The swivel pin of a mower's front caster. It turns with the fork, and it must fall freely by 4 mm when the machine is lifted, because a sensor above watches for that. Datum: the lower face of the fork's bore, z up.

- Fork: plastic, bore 10 mm from z = 0 to 15.5. The pin may not turn or slip in it.
- Two plain bushes, 9.94 mm bore once fitted, between z = 15.5 and 33.5.
- Above them, a DIN 6799 size 8 clip limits the drop.
- A 6 x 3 mm magnet is glued on top; the housing closes at z = 45.
- Within 8 mm of the pin's axis, the tyre comes up to 6 mm below the datum.
- Load at the wheel's axle, 30 mm behind and 56.5 mm below: 90 N up and 145 N backward.
- Damp and dirt; 100,000 a year.

Bending peaks where the pin leaves the fork: 145 × 72 + 90 × 30 = 13.1 N m. On a 9.8 mm shank that is about 142 MPa, which plain cold-heading steel bears without heat treatment. The clip's groove is only 8 mm across, but it lies above both bushes, where no bending reaches it.

Heading forms the 15 mm head from wire with hardly any scrap, and the knurl and groove are rolled. The head is 3 mm high, so it clears the tyre, and it stops the pin from pulling up through the fork. The knurl stands at 10.06 mm in the 10 mm bore and ends 1 mm below the fork's top, so it never touches a bush.

The free drop sets the fit. With 8 µm of zinc the shank measures 9.82 mm, which leaves 0.12 mm in the bushes. The groove starts at z = 37.5, exactly 4 mm above the upper bush.

CAD program (build123d, mm):

```python
"""Caster stem."""

from build123d import *

STEM_D = 10
CASTER_DROP = 4
STEM_HEAD_Z = 111.5
HOLDER_Z = 128
HOLDER_TOP = 144
CLIP_Z = HOLDER_TOP + 1 + CASTER_DROP
STEM_TOP = CLIP_Z + 3
STEM_PLAY = 0.2
STEM, STEM_GROOVE = (STEM_D, STEM_PLAY, 15, STEM_TOP - STEM_HEAD_Z, HOLDER_Z - 2 - STEM_HEAD_Z), (8, CLIP_Z - STEM_HEAD_Z, 1.05)  # shank, play, head, length, knurl; for DIN 6799 8


def profile(points):
    """A sketch in the plane XZ."""
    return Face(Wire.make_polygon([(x, 0, z) for x, z in points]))


def pin_line(d, play, head, long, knurl=0):
    """The outline of a pin with its head under z = 0."""
    r = (d - play) / 2
    grip = [(d / 2 + 0.03, 0), (d / 2 + 0.03, knurl), (r, knurl + 0.3)] if knurl else [(r, 0)]
    return [(0, -3), (head / 2 - 0.5, -3), (head / 2, -2.5), (head / 2, 0), *grip, (r, long - 0.5), (r - 0.5, long), (0, long)]


size = STEM
groove = STEM_GROOVE

d, z, wide = groove
with BuildPart() as pin:
    revolve(profile(pin_line(*size)), Axis.Z)
    revolve(profile([(d / 2, z), (d, z), (d, z + wide), (d / 2, z + wide)]), Axis.Z, mode=Mode.SUBTRACT)

result = pin.part
```
